One end of an air distributor is left open by its moulding core and has to be shut for good. The distributor is an ABS tube, 8.4 mm outside, with a bore of 6.0 mm at the mouth that narrows very slightly inward.

Measured from the mouth: the edge of the nearest side port is 2.17 mm inside and must stay open. A fixed stop in the surrounding box stands 1.6 mm outside. The outside must not exceed the tube's 8.4 mm, because the part lies in the same box.

Pressure is 1.5 bar at most, and 0.8 bar of vacuum. The joint is never opened again. 20,000 a year.

The joint is permanent and the tube is ABS, so an ABS cap can be solvent-cemented, with no seal or thread. The air pushes it off with only 0.15 x 28 = 4.2 N, which the cemented ring between 6 and 8.4 mm carries easily.

The disc is 8.4 mm across and 1.5 mm thick, which leaves 0.1 mm to the stop. A spigot centres it. At 2 mm long it ends 0.17 mm short of the side port. It tapers from 5.94 mm at the disc to 5.7 mm, so it starts easily and leaves room for cement. A 3.6 mm hollow keeps its wall near 1.1 mm, so the disc does not sink over a solid lump. It is moulded in a plain two-plate mould.

The part in build123d (millimetres):

```python
"""Distributor cap."""

from build123d import *

GALLERY_D = 8.4
GALLERY_BORE = 6
CAP_THICK, CAP_SPIGOT = 1.5, 2
ON_FLOOR, HANGING = (Align.CENTER, Align.CENTER, Align.MIN), (Align.CENTER, Align.CENTER, Align.MAX)

with BuildPart() as cap:
    Cylinder(GALLERY_D / 2, CAP_THICK, align=ON_FLOOR)
    Cone(GALLERY_BORE / 2 - 0.15, GALLERY_BORE / 2 - 0.03, CAP_SPIGOT, align=HANGING)
    Cylinder(GALLERY_BORE / 2 - 1.2, CAP_SPIGOT, align=HANGING, mode=Mode.SUBTRACT)

result = cap.part
```
